A toy bear's flat face needs a raised muzzle that a child can place by eye.

- Datum: middle of the chin's edge, in mm. The face is flat and 82 wide.
- Eyes: discs 12 across, centred 17 to each side and 29 up; they stay uncovered.
- Nose: a disc 10 across, stuck on the muzzle with its centre 19.5 up, and wholly on it.
- Moving arms sweep past 5.1 in front of the face.
- Children handle the edge. 10,000 pieces a year.

The nose and the eyes set the outline between them. An oval of 41 x 23.5 mm, centred 13.5 mm above the chin, reaches 0.75 mm above the nose and stays about 1.5 mm clear of the eyes. Its lower edge is then 1.75 mm above the chin, which gives the child a small gap to judge by.

One layer of 1.5 mm E flute is enough to stand out from the face, and it leaves 3.6 mm to the passing arms. It is die-cut flat with no folds or tabs, since its whole back is free for double-sided tape. The rim is scalloped 0.3 mm deep all round, so that no straight card edge meets a finger.

The model, in FreeCAD:

```python
"""Muzzle. Origin: the middle of the oval's back, 13.5 above the chin's edge; +y points up the face and +z out of it."""

import math

import FreeCAD as App
import Part
from FreeCAD import Vector

T = 1.5
WAVE_PITCH, WAVE_R, WAVE_DEEP = 2.2, 1.1, 0.3  # wavy safety edge
MUZZLE_W = 41
MUZZLE_H = 23.5

# ten-point Gauss rule: (node, weight), each node used on both sides of the middle
GAUSS = [
    (0.1488743389816312, 0.2955242247147529),
    (0.4333953941292472, 0.2692667193099963),
    (0.6794095682990244, 0.2190863625159820),
    (0.8650633666889845, 0.1494513491505806),
    (0.9739065285171717, 0.0666713443086881),
]


def speed(u):
    """Length of rim per radian of its parameter."""
    return math.hypot(MUZZLE_W / 2 * math.sin(u), MUZZLE_H / 2 * math.cos(u))


def rim_length(u):
    """Length of the rim from its start to parameter u, by one Gauss rule."""
    half = u / 2
    return half * sum(w * (speed(half * (1 - x)) + speed(half * (1 + x))) for x, w in GAUSS)


def rim_parameter(at):
    """Parameter at a fraction of the rim's length."""
    u = 2 * math.pi * at
    for _ in range(50):
        u -= (rim_length(u) - at * length) / speed(u)
    return u


rim = Part.Ellipse(Vector(0, 0, 0), MUZZLE_W / 2, MUZZLE_H / 2).toShape()
muzzle = Part.Face(Part.Wire([rim])).extrude(Vector(0, 0, T))

length = rim_length(2 * math.pi)
count = 4 * round(length / WAVE_PITCH / 4)
steps = [(k + 0.5) / count for k in range(count)]
for at in steps:
    param = rim_parameter(at)
    tangent = rim.tangentAt(param)
    outward = Vector(tangent.y, -tangent.x, 0)
    wave = Part.makeCylinder(WAVE_R, T)
    # the cylinder's seam faces outward, clear of the plate
    wave.Placement = App.Placement(
        rim.valueAt(param) + outward * (WAVE_R - WAVE_DEEP),
        App.Rotation(Vector(1, 0, 0), outward),
    )
    muzzle = muzzle.cut(wave)

result = muzzle
Part.show(result)
```
